Two heavy plates hang on either side of a robot's crank and stand free at their upper rear corners. A rod through both, with a spacer between them, stops them from spreading or humming.

All lengths are from the mid-plane between the plates.
- Spacer: to 53 mm each way, 41 mm bore.
- Plates: from 53 to 123 mm each way, 41 mm holes in line.
- Nuts: the arm's own M36 x 2 hexagon nuts, 33 mm thick, one against each plate. No end may stand out beyond a nut.
- Load: 1.5 kN sideways at each start and stop of the robot; the joint must not open.
- It goes in from one side with the plates already mounted.
- Factory air, some damp. 1,000 a year.

The nuts decide the size here, not the load. The joint stays shut only while the nuts clamp harder than 1.5 kN, so they go on with thread lock and are tightened to 290 N m, which clamps with about 290 / (0.2 x 0.036) = 40,000 N. At the thinnest place, 33 mm in diameter, that gives 40,000 / 855 = 47 MPa, and the load adds at most 1,500 / 855 = 2 MPa. C45 yields at about 300 MPa, so plain C45 does.

I turn the rod from bar on the tailstock. The body is 40 mm in diameter, which leaves 0.5 mm all round in the 41 mm holes, enough to slide through three pieces that don't line up perfectly. Both ends carry M36 x 2 threads and are alike, so it can go in from either side.

Behind each thread a 33 mm relief starts 2 mm inside the plate and ends 3 mm inside the nut. Without it the nut would bind on the thread's run-out before it reached the plate. The total length is 312 mm, so the ends finish flush with the nuts. Zinc keeps rust off the threads.

The model, in build123d:

```python
"""Tie rod."""

import math
from build123d import *

X = Vector(1, 0, 0)
Y = Vector(0, 1, 0)
CLEARANCE = {2.5: 2.9, 3: 3.4, 4: 4.5, 5: 5.5, 6: 6.6, 8: 9, 10: 11, 12: 13.5, 16: 17.5, 20: 22}  # ISO 273
SEAT = 0.006
POINT = 118  # drill point


def facing(origin, out, across=None):
    """The plane at origin that looks along out."""
    return Plane(origin, x_dir=across if across is not None else Y if abs(out.X) > 0.9 else X, z_dir=out)


TAIL_HALF = 53
WEIGHT_T = 70
PIVOT_D = 40
NUT_T = 33
NUT_THREAD = 36
PIVOT_R = PIVOT_D / 2 - SEAT


def stud(clamped):
    """Half section of a pin with a nut on each end, which clamps twice this length."""
    half = [(PIVOT_R, clamped - 2, 1), (16.5, clamped - 2), (16.5, clamped + 3), (NUT_THREAD / 2, clamped + 3), (NUT_THREAD / 2, clamped + NUT_T, 1.5), (0, clamped + NUT_T)]
    return [(p[0], -p[1], *p[2:]) for p in reversed(half)] + half


TIE_ROD = stud(TAIL_HALF + WEIGHT_T)


def chamfered(profile):
    """The corners of a half section, with its chamfers."""
    points = []
    for before, here, after in zip(profile[-1:] + profile[:-1], profile, profile[1:] + profile[:1]):
        if len(here) > 2 and here[2]:
            points += [tuple(h + (o - h) * here[2] / math.dist(here[:2], other[:2]) for h, o in zip(here[:2], other)) for other in (before, after)]
        else:
            points.append(tuple(here[:2]))
    return points


def polygon(points):
    return Face(Wire.make_polygon([(*p, 0) for p in points]))


def turn(profile, plane=Plane.XY, mode=Mode.ADD):
    """Revolves a half section about the plane's normal."""
    revolve(plane.location * (Plane.XZ * polygon(chamfered(profile))), Axis(plane.origin, plane.z_dir), mode=mode)


def point_length(d):
    return d / 2 / math.tan(math.radians(POINT / 2))


def drill(*tables):
    """Cuts the holes of these tables; threads are plain, at their major diameter."""
    holes = []
    for h in tables:
        wide = (h.tap or h.d) / 2
        entry = h.bore / 2 or wide
        mouth = ([(h.sink / 2, 0), (entry, entry - h.sink / 2)] if h.sink else [(entry, 0)]) + [(entry, -h.bore_depth), (wide, -h.bore_depth)] * bool(h.bore)
        if h.relief:
            mouth = [(CLEARANCE[h.tap] / 2, 0), (CLEARANCE[h.tap] / 2, -h.relief), (wide, -h.relief - point_length(CLEARANCE[h.tap] - h.tap))]
        depth = max(h.depth, h.tap_depth)
        thread = [(wide, -h.tap_depth)] + [(h.d / 2, -h.tap_depth)] * (depth > h.tap_depth) if h.tap else []
        section = [(0, 0), *mouth, *thread, (h.d / 2, -depth), (0, -depth - point_length(h.d))]
        hole = Solid.revolve(Plane.XZ * polygon(section), 360, Axis.Z)
        holes += [facing(p, h.out).location * hole for p in h.points]
    if holes:
        add(holes, mode=Mode.SUBTRACT)


def turned(profile, *holes):
    """A round piece from its half section and its holes."""
    with BuildPart() as piece:
        turn(profile)
        drill(*holes)
    return piece.part


result = turned(TIE_ROD)
```
